Paper in a pen plotter needs a soft underlay on its steel bed, so that a ball pen writes evenly. Measure from the point on the bed below the feed rollers' axis, on the paper's centre line.

- The flat bed runs from 16.5 mm upstream to 279.5 mm downstream. Fences stand 106 mm to each side.
- A4 sheets slide over the pad lengthwise, hundreds a day, and their leading edges must not catch. They come off a ramp that falls toward the bed at 22° and ends 40.4 mm upstream, 16.2 mm above the bed.
- Two rubber feed tyres, 10 mm wide, are centred 97 mm to each side. Their undersides are nominally 0.6 mm above the bed but may hang 0.3 mm lower.
- Below each tyre a pinch roller rises through an 11 x 6 mm hole in the bed, to 0.5 mm above it.
- The pen presses with up to 2.5 N.
- The pad must stay put without fasteners in the writing area. Yearly need: 300.

The pinch rollers stand 0.5 mm above the bed, so a 0.5 mm pad puts the sheet level with them. Self-adhesive felt is soft enough under a ball tip and needs no screws. It is laser-cut, so the outline costs no tool.

The pad is 211.4 mm wide, 0.3 mm short of each fence. It runs from 13.5 mm upstream to 277.5 mm downstream, inside the bed at both ends, with its corners rounded 2 mm. The upstream end is a step too, but a sheet that runs straight off the ramp is still 16.2 - 26.9 x tan 22° = about 5 mm above the bed there, and lands on the pad.

A tyre that hangs 0.3 mm low would rub on the felt, so there is a window under each one. It is 12 mm wide, 1 mm more than the tyre on either side, and also frees the pinch roller. A square downstream end would face the sheet's leading edge as a step. The window therefore narrows to a point over 12 mm, and its slanting sides lift the edge back onto the pad.

The part in build123d (millimetres):

```python
"""Pad. x points upstream, and the feed rollers' axis lies at x = 341.5; y = 0 is the paper's centre line, z = 0 the bed's top."""

from build123d import *

PAD_T = 0.5
PAD_X = (64, 355)
BED_MID, NIP_SPAN = 199, 285
NIPS = (BED_MID - NIP_SPAN / 2, BED_MID + NIP_SPAN / 2)
FENCE_Y = 106
ROLLER_W = 10
ROLLER_Y = 97
PAD_WINDOW, PAD_RUN_OUT = ROLLER_W + 2, 12


def level(z):
    return Plane.XY.offset(z)


def outline(corners):
    """A face through corners (u, v) or (u, v, radius)."""
    points = [c[:2] for c in corners]
    turning = sum(a[0] * b[1] - a[1] * b[0] for a, b in zip(points, points[1:] + points[:1]))
    with BuildSketch() as shape:
        Polygon(*(points if turning > 0 else points[::-1]), align=None)
        for u, v, radius in (c for c in corners if len(c) == 3):
            fillet(shape.vertices().sort_by_distance((u, v, 0))[0], radius)
    return shape.sketch


def oblong(u0, u1, v0, v1, *radius):
    return outline([(u, v, *radius) for u, v in ((u0, v0), (u1, v0), (u1, v1), (u0, v1))])


def both_sides(half, axis=0):
    """Corners and their mirror image."""
    return half + [tuple(-v if k == axis else v for k, v in enumerate(c)) for c in half[::-1]]


def prism(sketch, plane, start, stop, mode=Mode.ADD):
    """Extrudes a sketch from plane(start) to plane(stop)."""
    way = plane(stop).origin - plane(start).origin
    extrude(plane(start) * sketch, amount=way.length, dir=way.normalized(), mode=mode)


def cut(sketch, plane, start, stop):
    prism(sketch, plane, start, stop, Mode.SUBTRACT)


half = PAD_WINDOW / 2
window = outline([(-half - PAD_RUN_OUT, 0, 1), *both_sides([(-half, half, 1), (half, half, 1)], 1)])
with BuildPart() as pad:  # soft underlay; it begins before the place where a sheet lands
    prism(oblong(*PAD_X, 0.3 - FENCE_Y, FENCE_Y - 0.3, 2), level, 0, PAD_T)
    for y in (-ROLLER_Y, ROLLER_Y):  # the feed tyres swell on their hubs and dip into these; the pointed end lifts a sheet's edge back onto the pad
        cut(Pos(NIPS[1], y) * window, level, 0, PAD_T)

result = pad.part
```
